This bar joins a front and a rear post of a robot's cabinet frame, at floor level and again at the top. Across the robot, further bars butt against it; the lower ones carry the cargo.

- The posts are 30 mm square and 343 mm apart, face to face. From each post an M8 screw on the bar's axis reaches 19 mm into its end.
- Cross bars, 30 mm square, meet its inner face at 75 and 315 mm from the front end, and at the top level also at 200 mm. Each has an M8 thread on its axis and is reached from outside.
- At the top level, skin brackets are held under it by M6 at 30 and 240 mm, positions that the fitter sets.
- Inner face flush with the posts, as a cargo box slides past.
- Worst load: 740 N at the front cross bar, doubled by jolts.
- Yearly need: 80.

The fitter has to set the brackets along the bar, so I use 30 x 30 T-slot profile in 6063-T6. Slot nuts then go anywhere, and the faces are flush with the posts.

With 1,480 N at 75 mm from one end of a 343 mm span, the moment is 1,480 x 75 x 268 / 343 = 87 N m. The profile's section modulus is about 2,100 mm³, so the stress is near 40 MPa.

The ends are sawn square and the core is tapped M8, 24 mm deep, for the 19 mm of screw. The cross bars' screws pass through 8.2 mm holes with a 13.5 mm counterbore, 9 mm deep. That depth reaches the solid core, so the screw head bears there and not on the thin lips of the groove.

All four bars get the three cross holes. The lower pair leaves the middle one empty, and there is one piece to stock.

The part in FreeCAD (millimetres):

```python
"""Side rail."""

import FreeCAD as App
import Part
from FreeCAD import Vector

CASTOR_Y = 208
PROFILE, GROOVE, GROOVE_LIP, PROFILE_CORE = 30, 8.2, 2.1, 6.8
POST_Y = (-165, CASTOR_Y)
CROSS_RAIL_Y, END_THREAD = (-75, 50, 165), 24
CROSS_HOLE = (8.2, 13.5, 9)


def profile_blank(length):
    edge, lip = PROFILE / 2, PROFILE / 2 - GROOVE_LIP
    half = [(GROOVE / 2, edge + 1), (GROOVE / 2, lip), (8.3, lip), (8.3, 10.3), (4, 6)]
    blank = Part.makeBox(PROFILE, PROFILE, length, Vector(-edge, -edge, 0))
    blank = blank.makeFillet(2, [e for e in blank.Edges if e.BoundBox.ZLength > length / 2])

    points = [Vector(-x, y, 0) for x, y in half] + [Vector(x, y, 0) for x, y in half[::-1]]
    groove = Part.Face(Part.makePolygon(points + points[:1])).extrude(Vector(0, 0, length))
    for angle in (0, 90, 180, 270):
        blank = blank.cut(groove.rotated(Vector(0, 0, 0), Vector(0, 0, 1), angle))

    blank = blank.cut(Part.makeCylinder(PROFILE_CORE / 2, length))
    for x in (-23.2 / 2, 23.2 / 2):
        for y in (-23.2 / 2, 23.2 / 2):
            blank = blank.cut(Part.makeCylinder(3.4 / 2, length, Vector(x, y, 0)))
    return blank


def profile_bar(length, holes, ends):
    bar = profile_blank(length)
    for end in ends:
        bar = bar.cut(Part.makeCylinder(8 / 2, 2 * END_THREAD, Vector(0, 0, end * length - END_THREAD)))
    for z in holes:
        top, down = Vector(0, PROFILE / 2, z), Vector(0, -1, 0)
        # the hole runs out in the open groove on the far side
        hole = Part.makeCylinder(CROSS_HOLE[0] / 2, PROFILE / 2 + 10, top, down)
        bore = Part.makeCylinder(CROSS_HOLE[1] / 2, CROSS_HOLE[2], top, down)
        bar = bar.cut(hole.fuse(bore))
    return bar.removeSplitter()


result = profile_bar(
    POST_Y[1] - POST_Y[0] - PROFILE,
    [y - POST_Y[0] - PROFILE / 2 for y in CROSS_RAIL_Y],
    (0, 1),
)
Part.show(result)
```
